- Keeps a rolling loop of flat cables off a toothed belt in a robot's elbow. The cables slide on this part whenever the forearm turns.
- Datum: the forearm's axis, with heights from the housing's face.
- Below: a pulley 90 mm across with its belt, up to height 18, at up to 3700 rpm. The belt runs on to the motor's pulley, centred at (-113, -17).
- Three M4 spacers end at height 21, on a radius of 51.5 mm at 90°, 225° and 315°.
- Through the middle turns a tube 60 mm across. The cables go back down through the middle in a groove of this tube, which is closed at its upper end, and they lie in it before this part goes on.
- The four cables, a stack of 8.2 × 6.4 mm, come up through it at (57, 0).
- Above it each cable, 8.2 × 1.6 mm, stands on edge. They lie two deep on the tube, out to 33.2 mm radius, and two deep on the outside of the loop, from 56.3 to 59.5 mm.
- Above: a fixed guide rib, from 60 mm radius outward, starts at height 24.
- Four screw bosses of the cover, 14.6 mm across, pass the disc's edge on a radius of 67 mm at 45°, 100°, 270° and 320°.
- Dry, inside a closed cover.
- 400 a year.

Cables rub on this piece for its whole life, so it wants a slippery face and no sharp burr. Acetal sheet offers both, insulates, and is laser cut without a tool.

At 2 mm thick it fills heights 21 to 23: 3 mm above the pulley and 1 mm below the height where the rib starts. The disc has a radius of 63 mm and so reaches past the pulley, 45 mm in radius, and the belt where it wraps round it. The belt's two runs to the motor pass out under the disc's edge. The disc also reaches 3 mm under the rib. A cable on edge is only 1.6 mm thick: it can't pass the 1 mm between disc and rib, but could drop onto the belt past a disc of 57 mm radius, which ends 3 mm short of the rib.

A notch of 9 mm radius clears each of the cover's four bosses by 1.7 mm. At 59.5 mm radius, the outside of the loop, a notch is 9.4 mm long, and the cables on edge bridge it.

The middle hole is 62 mm, 1 mm clear of the turning tube all round. A hole of 67 mm would leave 3.5 mm, through which a cable on edge can drop onto the pulley. A lobe of 12 mm radius grows out at (57, 0) to surround a 17 mm hole. The cable stack measures 10.4 mm over its corners, so it passes without touching. Three 4.5 mm holes take the M4 screws into the spacers.

The cables, 3.2 mm thick where they lie two deep, can't pass between the middle hole and the tube's end as the shield goes on. So a slit 0.3 mm wide runs from the middle hole through the cables' hole to the edge. The fitter twists it open to slip the cables in one by one, and the shield springs back flat. The slit's two lips are free as far as the spacers at 90° and 315°, but they carry little more than the cables' weight and have 3 mm of room above the pulley.

CAD program (CadQuery, mm):

```python
"""Belt shield. Its lower face is z = 0, which is height 21 from the housing's face."""

import math
import cadquery as cq

CLEAR = {3: 3.4, 4: 4.5, 5: 5.5, 6: 6.6, 8: 9, 10: 11, 12: 13.5}


def polar(r, angle):
    return r * math.cos(math.radians(angle)), r * math.sin(math.radians(angle))


RETAINERS = [polar(51.5, t) for t in (90, 225, 315)]
LEAD_HOLE_4 = (57, 0)
SHIELD_T = 2
LOOP_R = 59.5
GUIDE = 60
COVER_BOSSES = [polar(67, t) for t in (45, 100, 270, 320)]

# The outline: an arc about the axis and one about the lead hole, joined by their tangents
OUTER_R = LOOP_R + 3.5
LEAD_R = 12
lead_x = LEAD_HOLE_4[0]
tangent = math.degrees(math.acos((OUTER_R - LEAD_R) / lead_x))
loop_x, loop_y = polar(OUTER_R, tangent)
end_x, end_y = polar(LEAD_R, tangent)

result = (
    cq.Workplane("XY")
    .moveTo(loop_x, loop_y)
    .threePointArc((-OUTER_R, 0), (loop_x, -loop_y))
    .lineTo(lead_x + end_x, -end_y)
    .threePointArc((lead_x + LEAD_R, 0), (lead_x + end_x, end_y))
    .close()
    .extrude(SHIELD_T)
    .faces(">Z")
    .workplane(origin=(0, 0, SHIELD_T))
    .hole(GUIDE + 2)
    .pushPoints([LEAD_HOLE_4])
    .hole(17)
    .pushPoints(RETAINERS)
    .hole(CLEAR[4])
    .pushPoints(COVER_BOSSES)
    .hole(18)
)

# From the middle hole through the cables' hole to the edge; the fitter twists it open to slip the cables in.
slit = cq.Workplane("XY").center(50, 0).rect(40, 0.3).extrude(SHIELD_T)
result = result.cut(slit)
```
